Job: join two flat faces that stand at right angles, at two places in a walking robot.

In each shin, the lower face is the web of a fork. Datum: the centre of its ring of holes, an 8 mm bore with eight holes on a 17 mm circle. The knee servo's cradle stands above it, its back 13.9 mm behind the datum, with a ring of the same bore and circle centred 25 mm above the web. That ring has only four holes, above, below and to either side of its bore, 2.7 mm for M2.5 screws. The cradle's lower end is 5 mm above the web, and whatever lies under it, screw heads included, must fit there.

In the tray, the same piece carries an upright side plate 25 mm outboard of a ring in the floor. That plate's height can follow yours.

The knee servo can stall at 1.47 N m, which bends the upright joint fore and aft. 2,400 a year, indoors.

The upright leg is the only thing between shin and knee, so stall torque sets its thickness. It is a 25 mm strap of 5052-H32, yield about 190 MPa. In 2 mm, 1.47 N m gives 88 MPa in the plain strap and 112 MPa where two 2.7 mm spare holes cross it. In 1.5 mm those holes would reach 200 MPa.

The strap lies against the cradle's back, so its outer face is 13.9 + 2 = 15.9 mm from the lower ring, and that is the short leg's ring distance. The long leg's ring is at 25 mm. Under the cradle, 2 mm of sheet leaves 3 mm for low screw heads.

It is laser cut with one bend of 2 mm inside radius. The nearest holes come within about 2 mm of the bend and would be pulled oval, so they are drilled afterwards. Both ends are rounded about their rings.

CAD program (build123d, mm):

```python
"""L bracket."""

from functools import cache
from math import cos, radians
from build123d import *

T = 1.5
BEND_R = 1.5  # inside, the least that 5052 takes in 1.5 mm sheet; this bracket is bent to L_BEND_R
STRAP_W = 25
RING_R, RING_BORE = 8.5, 8
SMALL_HOLE = 2.7
M3_HOLE = 3.2
RING_DIAGONAL = RING_R * cos(radians(45))
CROSS = [(RING_R, 0), (0, RING_R), (-RING_R, 0), (0, -RING_R)]
DIAGONALS = [(i * RING_DIAGONAL, j * RING_DIAGONAL) for i in (1, -1) for j in (1, -1)]
SERVO_W = 19.8
SIDE_HOLE_X = 6
HEAD_ROOM = 2.5  # for screw heads between base and servo
AXIS_H = SERVO_W / 2 + HEAD_ROOM + T
L_T, L_BEND_R = 2, 2
L_LONG, L_SHORT, L_SPARE = 25, AXIS_H + L_T, 8


def sized(points, d, u=0, v=0):
    return [(u + a, v + b, d) for a, b in points]


def ring(u=0, v=0, bore=RING_BORE, cross=SMALL_HOLE, diagonal=M3_HOLE):
    return [(u, v, bore), *sized(CROSS, cross, u, v), *sized(DIAGONALS, diagonal, u, v)]


def both_ways(holes):
    return [(u, j * v, d) for j in (1, -1) for u, v, d in holes]


L_LONG_LEG = ring(L_LONG) + both_ways([(L_SPARE, SIDE_HOLE_X, SMALL_HOLE)])
L_SHORT_LEG = ring(0, L_SHORT, diagonal=SMALL_HOLE)


def circles(holes, plane=Plane.XY):
    with BuildSketch(plane) as sketch:
        for u, v, d in holes:
            with Locations((u, v)):
                Circle(d / 2)
    return sketch.sketch


def flange(plane, back, under, way, top, t=T, r=BEND_R):
    """Section of a bend with its upright: outside faces at u = back and v = under; the flat leaves toward way."""
    with BuildSketch(plane) as sketch:
        with Locations((back + way * (r + t), under + r + t)):
            Circle(r + t)
            Circle(r, mode=Mode.SUBTRACT)
            Rectangle(2 * t + r, 2 * t + r, align=(Align.MAX if way > 0 else Align.MIN, Align.MAX), mode=Mode.INTERSECT)
        with Locations((back + way * t / 2, under + r + t)):
            Rectangle(t, top - under - r - t, align=(Align.CENTER, Align.MIN))
    return sketch.sketch


@cache
def make_l_bracket():
    """Origin on the outer corner; the long leg runs along +x, the short one up."""
    with BuildPart() as bracket:
        with BuildSketch():
            with Locations((L_LONG, 0)):
                Circle(STRAP_W / 2)
                Rectangle(L_LONG - L_T - L_BEND_R, STRAP_W, align=(Align.MAX, Align.CENTER))
        extrude(amount=L_T)
        extrude(flange(Plane.XZ, 0, 0, 1, L_SHORT, L_T, L_BEND_R), STRAP_W / 2, both=True)
        with BuildSketch(Plane.YZ):
            with Locations((0, L_SHORT)):
                Circle(STRAP_W / 2)
                Rectangle(STRAP_W, STRAP_W, align=(Align.CENTER, Align.MAX), mode=Mode.SUBTRACT)
        extrude(amount=L_T)
        extrude(circles(L_LONG_LEG), L_T, mode=Mode.SUBTRACT)
        extrude(circles(L_SHORT_LEG, Plane.YZ), L_T, mode=Mode.SUBTRACT)
    return bracket.part


result = make_l_bracket()
```
